The ferrite core of a 10 kV transformer sits on insulating supports and would float up to a high voltage. This part connects it to the cabinet's earth. Datum: the line where the plane of the core's outer face meets the steel floor.

- The core's face is vertical and spans 48 to 78 mm above the floor. The support below it is flush with it.
- A band of adhesive tape, 25 mm wide, is wound round the core from 50.5 to 75.5 mm up, and can press a thin part against the face.
- An M4 earth stud stands on the floor, 12 mm out from the core's plane. It takes a toothed washer 8 mm across and a nut 7 mm across flats.
- The connection carries only stray current, and no mechanical load.
- Contacts must stay bright in factory air, -10 to 50 °C.
- 500 a year are needed.

Ferrite cannot be soldered or tapped easily, so the contact is a flat strip held against it by the tape that is there anyway. The strip is copper, 12 mm wide and 0.46 mm thick, thin enough for the tape to pass over it. Its section is 12 × 0.46 = 5.5 mm², ample for stray current.

It stands 72 mm high and so laps the core by 24 mm, of which the tape covers 21.5 mm. Its end stays under the tape, with no free edge above it.

One fold makes a 19 mm foot that lies on the floor. A 4.5 mm hole, 12 mm from the core's plane, drops over the stud. At 12 mm wide, the foot supports the whole toothed washer, with 2 mm to spare on each side.

The blank is laser cut, which needs no tool for 500 a year, then folded and tinned so that the contact faces do not tarnish.

CAD program (build123d, mm):

```python
"""Core strap. Earths the core, which would otherwise float at the potential of the secondary."""

from build123d import *

CLEAR = {2: 2.1, 3: 3.4, 4: 4.5, 5: 5.5}
SHEET = 1.21
BEND_R = 2
STRAP_T = 0.46
STRAP_R = 1
STRAP_W = 12
STRAP_H = 72
STRAP_FOOT = 19
STRAP_HOLE = 12


def folded(plane, *corners, t=SHEET, r=BEND_R):
    """The section of a folded sheet, from the corners of its outer face, taken anticlockwise."""
    outer = [Vector(c) for c in corners]
    normals = [(b - a).normalized().rotate(Axis.Z, 90) for a, b in zip(outer, outer[1:])]
    shifts = [normals[0], *(a + b for a, b in zip(normals, normals[1:])), normals[-1]]
    inner = [p + s * t for p, s in zip(outer, shifts)]
    with BuildSketch() as sketch:
        Polygon(*outer, *inner[::-1], align=None)
        for face, radius in ((inner, r), (outer, r + t)):
            fillet([sketch.vertices().sort_by_distance(corner)[0] for corner in face[1:-1]], radius)
    return plane * sketch.sketch


with BuildPart() as strap:
    extrude(folded(Plane.XZ, (-STRAP_FOOT, 0), (0, 0), (0, STRAP_H), t=STRAP_T, r=STRAP_R), STRAP_W / 2, both=True)
    with Locations((-STRAP_HOLE, 0)):
        Hole(CLEAR[4] / 2)

result = strap.part
```
